Here the job is to close the underside of an upright radiant heater and to carry the lower hinges of its two reflector wings. The heater's case is folded sheet, 380 mm wide and 130 mm deep outside, with 3 mm outer corner radii and an open bottom end. Each wing turns on an M5 screw from below, whose axis lies 138 mm from the case's middle and 10 mm in front of its front face. A wing weighs about 2 kg and rests on the heater's roof. The heater's own weight passes into a separate saddle underneath. The place is hot and greasy. One per heater, 300 a year.

Lid and hinge lugs are one flat piece of 2 mm stainless 304, laser cut. The laser then sets both hinge axes to the case's outline, with no lugs to align and weld on.

The outline follows the case, 380 × 130 mm with 3 mm corners, so the lid covers the sheet's end and is welded round its edge. Two ears taper forward from 32 mm wide at the case to 14 mm at the tip, 17.5 mm out.

Two millimetres are too thin for an M5 thread, so each ear takes a self-clinching nut in a 6.4 mm hole. In front of that hole 4.3 mm of sheet remain. The wing's weight rests on the roof, so the ear only keeps its lower end in place.

CAD program (OpenSCAD, mm):

```openscad
// Heater lid. x = 0 is the case's middle; the case's front face lies at y = 340 and looks toward -y; the lid's underside is at z = 276.

$fn = 96;

SKIN = 1.5;
SHEET = 2;
BEND_RADIUS = 1.5;
CLINCH = 6.4;  // self-clinching nuts: hole
HEAT_HALF = 190;
HEAT_Y = [340, 470];
HEAT_Z = 276;
WING_AT = [138, 330];
eps = 0.1;

function setback(t) = BEND_RADIUS + t;

module round_outer(r) {
    offset(r = r) offset(delta = -r) children();
}

module round_inner(r) {
    offset(r = -r) offset(delta = r) children();
}

// The ear's flanks run on into the lid, so that only its free corners show.
module ear(x) {
    tip = WING_AT[1] - 7.5;
    root = 2 * HEAT_Y[0] - tip;
    round_outer(6)
        polygon([[x - 7, tip], [x + 7, tip], [x + 25, root], [x - 25, root]]);
}

module outline() {
    round_inner(3) {
        round_outer(setback(SKIN))
            translate([-HEAT_HALF, HEAT_Y[0]])
                square([2 * HEAT_HALF, HEAT_Y[1] - HEAT_Y[0]]);
        for (side = [-1, 1])
            ear(side * WING_AT[0]);
    }
}

// Holes for self-clinching nuts.
module nut_holes() {
    for (side = [-1, 1])
        translate([side * WING_AT[0], WING_AT[1], HEAT_Z - eps])
            cylinder(d = CLINCH, h = SHEET + 2 * eps);
}

difference() {
    translate([0, 0, HEAT_Z])
        linear_extrude(height = SHEET)
            outline();
    nut_holes();
}
```
